A chain links the two axles of a welding carriage so that all its wheels drive, and it needs a sprocket on each axle: 800 a year, both axles turning at the same speed. The chain is 04C, with 6.35 mm pitch, 3.3 mm rollers, 3.1 mm between inner plates and plates 6 mm high. Along the axle from a shoulder at 0, the sprocket has the 12 mm up to the bearing's inner ring, which presses on it, and the chain's middle runs at 5.5. The axle there is 10 mm with a 3 x 3 x 10 key centred at 6. Up to 10 N m may pass at 7 rpm, in dust, and the axle's centre is only 19 mm above the bottom cover.

Height is short, so the wheel has to be small, but a key must still fit under the chain. Twelve teeth give a pitch diameter of 6.35 / sin 15° = 24.5 mm. At 10 N m the chain then pulls 10 / 0.01227 = 815 N.

The hub is 17 mm across. Midway along a link, the inner edges of the chain plates come down to a radius of 8.85 mm, so the 8.5 mm hub clears them by 0.35. Above the keyway 2.1 mm of steel is left. The hub fills the 12 mm between shoulder and bearing, and is clamped there. The tooth disc stands 5.5 mm from the shoulder end, in line with the chain.

Teeth are 2.8 mm thick, to enter the 3.1 mm between the plates. Their flanks follow the path of a roller swinging about its neighbour, so the chain lifts off freely. C45 bar is turned, the teeth are milled and the keyway is broached.

The part in CadQuery (millimetres):

```python
"""Sprocket. z runs along the axle toward the bearing, from the middle of the teeth: the shoulder is at z = -5.5.
CHAIN_X and BEARING_X are counted from the middle of the carriage."""

import math
import cadquery as cq

LEAD_IN = 0.5
KEY = (3, 10, 1.8, 1.4)
CHAIN_PITCH = 6.35
CHAIN_X = 34.5
SPROCKET_TEETH, SPROCKET_OD, SPROCKET_T, SPROCKET_SEAT, SPROCKET_HUB = 12, 27.5, 2.8, 1.72, (17, 12)
SPROCKET_R = CHAIN_PITCH / 2 / math.sin(math.pi / SPROCKET_TEETH)
AXLE_BEARING = (10, 30, 9)
BEARING_X = 50


def rod(d, z0, z1):
    return cq.Workplane("XY", origin=(0, 0, z0)).circle(d / 2).extrude(z1 - z0)


def keyway(key, d, z0, z1):
    return cq.Workplane("XY", origin=(0, 0, z0)).box(d / 2 + key[3], key[0], z1 - z0, centered=(False, True, False))


SHOULDERS = (AXLE_BEARING[2] - BEARING_X, BEARING_X - AXLE_BEARING[2] - SPROCKET_HUB[1])  # the sprocket is clamped between shoulder and bearing
SPROCKET_BORE, SPROCKET_ENDS = AXLE_BEARING[0] + 0.02, (SHOULDERS[1] - CHAIN_X, SHOULDERS[1] + SPROCKET_HUB[1] - CHAIN_X)


def sprocket_blank():
    disc = rod(SPROCKET_OD, -SPROCKET_T / 2, SPROCKET_T / 2).edges("%CIRCLE").chamfer(LEAD_IN)
    hub = rod(SPROCKET_HUB[0], *SPROCKET_ENDS).edges("%CIRCLE").chamfer(LEAD_IN)
    return (
        disc.union(hub)
        .faces(">Z").workplane(origin=(0, 0, 0)).hole(SPROCKET_BORE)
        .edges(cq.selectors.RadiusNthSelector(0)).chamfer(0.3)
    )


def turn(p, degrees):
    """The point p turned about the z axis."""
    c, s = math.cos(math.radians(degrees)), math.sin(math.radians(degrees))
    return cq.Vector(c * p.x - s * p.y, s * p.x + c * p.y)


def sprocket_outline():
    """Each flank is the path of a roller about its neighbour."""
    step, flank, tip_r = 360 / SPROCKET_TEETH, CHAIN_PITCH - SPROCKET_SEAT, SPROCKET_OD / 2
    roller = cq.Vector(0, SPROCKET_R)
    foot = roller + (turn(roller, step) - roller).normalized() * SPROCKET_SEAT
    tip = turn(cq.Vector(0, tip_r), step - math.degrees(math.acos((tip_r ** 2 + SPROCKET_R ** 2 - flank ** 2) / (2 * tip_r * SPROCKET_R))))
    start = cq.Vector(-tip.x, tip.y)
    outline = cq.Workplane("XY").moveTo(start.x, start.y)
    for k in range(SPROCKET_TEETH):
        b, root, c, d, end = (
            turn(p, k * step).toTuple()[:2]
            for p in (cq.Vector(-foot.x, foot.y), cq.Vector(0, SPROCKET_R - SPROCKET_SEAT), foot, tip, turn(start, step))
        )
        outline = (
            outline.radiusArc(b, -flank)
            .threePointArc(root, c)
            .radiusArc(d, -flank)
            .radiusArc(end, -tip_r)
        )
    return outline.close()


sprocket = (
    sprocket_blank()
    .intersect(sprocket_outline().extrude(SPROCKET_HUB[1], both=True))
    .cut(keyway(KEY, AXLE_BEARING[0], *SPROCKET_ENDS))
)

result = sprocket
```
